Design the plate that ties a drone's four arms to the frame below and carries its avionics (60 a year, dry, inside the hull). From the centre, x left and y aft, the arms run at 45° to the axes; each stands on two clamps at radii 96 and 160 mm, with M5 bolts 27 mm to either side, and full thrust pulls the outer clamp up with 1.16 kN and presses the inner down with 1.02 kN. A second 2.28 mm plate is bolted on top of the clamps, 51 mm above this one. M4 screws join it to posts at (±71.4, ±109.6) and (±83.4, ±151.3) and to leg brackets at (±137.9, -67.2) and (±153.6, -30.4), a key must pass at (±144.6, -51.6), arm cables need 25 mm holes at radius 57 under each arm and 16 mm holes at (18, 62) and (-18, -62), and M3 fixings hold units at (0, ±52), (84, ±27), (±27, ±92) and (±134, 4 ± 28).

The clamps load this plate in opposite directions only 64 mm apart, so what matters is how far each bolt is from a post. On one side of each arm a post stands in line with the bolts, 32 mm from both. The rear arms' other bolts are 63 mm from a post, so the stiffness of the flat 2.28 mm 6061 plate there is to be tested. Alone it would yield: half the inner clamp's load at 63 mm is 32 N·m, and even 60 mm of the plate's width would see 620 MPa, against 276 MPa for 6061-T6. It relies on the clamps to tie it to the plate above as the two skins of a box, so the whole frame must be loaded to full thrust and show no lasting bend before it flies.

It is laser-cut. Holes for the pressed-in M5 nuts and M3 studs are then drilled to size, because their grip depends on the hole. The nuts let the long clamp bolts be tightened from above with nobody holding the far end.

Between the load paths the plate is cut away: windows with 8 mm corners under the avionics, and one of 46 × 32 mm under each arm between its clamps. An 8 mm hole on each side lets the key through to the leg's screw.

CAD program (CadQuery, mm):

```python
"""Arm deck."""

import math
import cadquery as cq

SIDES = (1, -1)
CLEARANCE = {2.5: 2.9, 3: 3.4, 4: 4.5, 5: 5.5, 6: 6.6}  # ISO 273, medium
CLINCH = {3: (4.2, 6.3, 1.5), 4: (5.4, 7.9, 2), 5: (6.4, 8.7, 2), 6: (8.7, 11, 4)}  # shank, body and height of self-clinching nuts


def mirrored(*points):
    return [(side * x, y) for x, y in points for side in SIDES]


def polar(r, angle, across=0):
    a = math.radians(angle)
    return r * math.cos(a) - across * math.sin(a), r * math.sin(a) + across * math.cos(a)


ARM_AZIMUTHS = (-45, 45, 135, 225)
PLATE_T = 2.28
SADDLE_W = 66
SADDLE_BOLT = 27
SADDLE_RS = (96, 160)
LID_POST_R = 128
SADDLE_BOLTS = [polar(r, a, s * SADDLE_BOLT) for a in ARM_AZIMUTHS for r in SADDLE_RS for s in SIDES]
RISER_R, SIGNAL_RISERS = 57, ((18, 62), (-18, -62))  # where cables rise through the arm deck
RISERS = [polar(RISER_R, a) for a in ARM_AZIMUTHS]
DRIVER_HOLE = 8
MIDDLE_POSTS = mirrored(*[polar(LID_POST_R, side * 45, side * SADDLE_BOLT) for side in (-1, 1)])
END_POSTS = mirrored(*[polar(166, side * 45, side * 48) for side in (-1, 1)])  # they hang the payload and the battery from the outer saddles
POSTS = MIDDLE_POSTS + END_POSTS
LEG_TOE = 23
BRACKET_FACE = 158
BRACKET_T = 9.53
BRACKET_HIGH = (-8, 32)
SHELF_T = 9
BRACKET_HEADS = mirrored(*[polar(BRACKET_FACE - BRACKET_T / 2, -LEG_TOE, t) for t in BRACKET_HIGH])
SHELF_SCREWS = mirrored(polar(BRACKET_FACE - BRACKET_T / 2, -LEG_TOE, SHELF_T))
ARM_GROMMET = (25, 19, 2, 31)
SIGNAL_GROMMET = (16, 12, 2, 21)
EAR_OUT = 5
AUTOPILOT, GNSS_RECEIVER = (0, 0, 0, (44, 94, 26)), (84, 0, 0, (30, 44, 12))
RADIOS = ((0, 92, 90, (36, 44, 16)), (0, -92, 90, (36, 44, 16)))
GNSS_ANTENNAS = [(side * 134, 4, 0, (46, 46, 13)) for side in SIDES]


def symmetric(half):
    """An outline from its corners at +x, taken upward."""
    return list(half) + [(-x, y) for x, y in half[::-1]]


def ears(*units):
    """The two screws of each boxed unit."""
    return [(x + dx, y + dy) for x, y, turn, size in units for side in SIDES for dx, dy in [polar(side * (size[1] / 2 + EAR_OUT), turn + 90)]]


ARM_DECK_STUDS = ears(AUTOPILOT, GNSS_RECEIVER, *RADIOS)
ARM_DECK_DRILLED = ((ARM_DECK_STUDS + ears(*GNSS_ANTENNAS), 3), (SADDLE_BOLTS, CLINCH[5][0]))


def window(x, y, w, h):
    return cq.Workplane("XY").box(w, h, PLATE_T, centered=(True, True, False)).edges("|Z").fillet(8).translate((x, y, 0))


tip, half = SADDLE_RS[1] + 10, SADDLE_W / 2 + 1
x, y = END_POSTS[0]
front = [(72, -120), (x - 9, y - 7), (x + 9, y - 7), polar(tip, -45, -half), polar(tip, -45, half), (146, -74), (170, -24)]
side = front + [(x, -y) for x, y in front[::-1]]
deck = cq.Workplane("XY").polyline(symmetric(side)).close().extrude(PLATE_T).edges("|Z").fillet(5)

for points, d in (
    *ARM_DECK_DRILLED,
    (POSTS + BRACKET_HEADS, CLEARANCE[4]),
    (RISERS, ARM_GROMMET[0]),
    (SIGNAL_RISERS, SIGNAL_GROMMET[0]),
    (SHELF_SCREWS, DRIVER_HOLE),
):
    deck = deck.cut(cq.Workplane("XY").pushPoints(points).circle(d / 2).extrude(PLATE_T))

for x, y, w, h in (
    (-88, 0, 50, 70),
    (0, 0, 30, 76),
    (0, 92, 38, 30),
    (0, -92, 38, 30),
    (140, 4, 36, 36),
    (-144, 4, 30, 36),
    (84, 0, 44, 36),
    *[(x, y, 24, 22) for x, y in mirrored((118, 54))],
):
    deck = deck.cut(window(x, y, w, h))

for a in ARM_AZIMUTHS:  # under the stubs
    deck = deck.cut(window(LID_POST_R, 0, 46, 32).rotate((0, 0, 0), (0, 0, 1), a))

result = deck
```
